An adjustable rod inside a wooden neck needs an anchor at its head end. A 5 mm steel rod turns in the anchor and pulls or pushes on it with up to 2,400 N, through a bronze washer (5.2 × 7.5 × 1 mm) at each end face. The anchor passes this force to a flat S355 bar, 7.94 mm wide and 3 mm thick, whose middle lies 5.47 mm from the rod's axis. The two must become one piece.

Both lie in a channel in maple, 8.1 mm wide and 10.94 mm deep, with the bar on top, under a glued board. The wood has to take the tilting moment, and it bears roughly 10 MPa across the grain. Along the neck there is room for 60 mm. It stays dry and is never serviced. We need 1,000 a year.

The force is off-centre, so length matters more than strength. The moment is 2,400 × 5.47 = 13,100 N mm. Spread over a block 40 mm long and 7.94 mm wide, it presses the wood with at most 6 × 13,100/(7.94 × 40²) = 6.2 MPa. A 20 mm block would press four times as hard and crush the maple.

I use S355 because it must be welded to the bar. Bright square bar of 7.938 mm needs only sawing and one hole drilled in a jig: it slides into the 8.1 mm channel, and with the 3 mm bar it fills the depth.

The bore is 5.2 mm, so the rod turns freely. It leaves 1.37 mm of wall at the flats, and the direct force stresses this section to 2,400/42 = 57 MPa. The moment adds at most 13,100/74 = 177 MPa, which makes 234 MPa, and under the washer's ring the end face bears 2,400/22.9 = 105 MPa. S355 yields at 355 MPa, so the block holds. The end faces stay square and plain, large enough for the whole 7.5 mm washer.

The model, in FreeCAD:

```python
"""Head block."""

import FreeCAD as App
import Part
from FreeCAD import Vector

BLOCK = 7.938
BLOCK_L = 40
ROD_D = 5
BLOCK_BORE = ROD_D + 0.2

block = Part.makeBox(BLOCK, BLOCK, BLOCK_L, Vector(-BLOCK / 2, -BLOCK / 2, 0))
bore = Part.makeCylinder(BLOCK_BORE / 2, BLOCK_L + 2, Vector(0, 0, -1))

result = block.cut(bore)
Part.show(result)
```
